- Function: the tool connection on the front of a vacuum cleaner's grip. Wand or tools are wedged on by hand and twisted off.
- Datum: the grip's front face, x = 0; tools lie on the negative side.
- Tool taper, fixed by the trade: 31.25 mm across at x = −35, 32.0 mm at x = 0. Worn sockets may slide on some 10 mm further.
- Grip: two shells, 40 mm bore, that close round this part and are glued to it. Ribs of 32.4 mm bore stand at x = 12.7 and 17.3, with 2.2 mm between them near the wall. A third, of 32 mm bore, is at x = 40.
- Loads: 100 N along the axis; about 10 N m of bending when the wand is held out level.
- Airway: 26 mm or more.
- We need 100,000 a year.

The outside must be a true cone, since it both seals and grips. Moulded with the grip's halves it would carry two weld seams, which leak and wear. As a separate ABS piece it is moulded along its axis and parted at a collar inside the grip, so no seam runs along the cone.

The taper continues past x = 0 as far as the collar, so a worn socket can wedge on further and still tighten. The collar is 39.4 mm across and 2.1 mm thick and fits between the first two ribs. At 100 N it bears on about 390 mm², only 0.3 MPa. A tail reaches the third rib, and the 25 mm between them takes the bending.

The bore narrows to 27 mm at the collar. At the grip's face the tube is 32 mm outside and 27.3 mm inside, so 10 N m gives about 7 MPa, which is low for ABS.

The part in OpenSCAD (millimetres):

```openscad
// Grip cone. Its axis is z here: z is the brief's x, with z = 0 at the grip's front face and the tools on the negative side.

$fn = 96;

INNER_D = 32;
SOCKET = 35;
TIP_D = 31.25;
CONE_COLLAR = 15;

// A profile of [radius, z] revolved about z.
module turned(profile) {
    rotate_extrude() polygon(profile);
}

// The tool cone's radius, so far from its tip.
function cone_r(length) = (TIP_D + (INNER_D - TIP_D) * length / SOCKET) / 2;

// The same 32 mm tool cone as on the wand's lower end, so that the wand, the nozzle or any tool goes on the grip
front = CONE_COLLAR - 1.05;
back = CONE_COLLAR + 1.05;
end = CONE_COLLAR + 28;
r = cone_r(SOCKET + CONE_COLLAR - 1.05);

turned([
    [14, -SOCKET],
    [TIP_D / 2, -SOCKET],
    [r, front],
    [19.7, front],
    [19.7, back],
    [r, back],
    [15.9, end],
    [13.8, end],
    [13.5, CONE_COLLAR]
]);
```
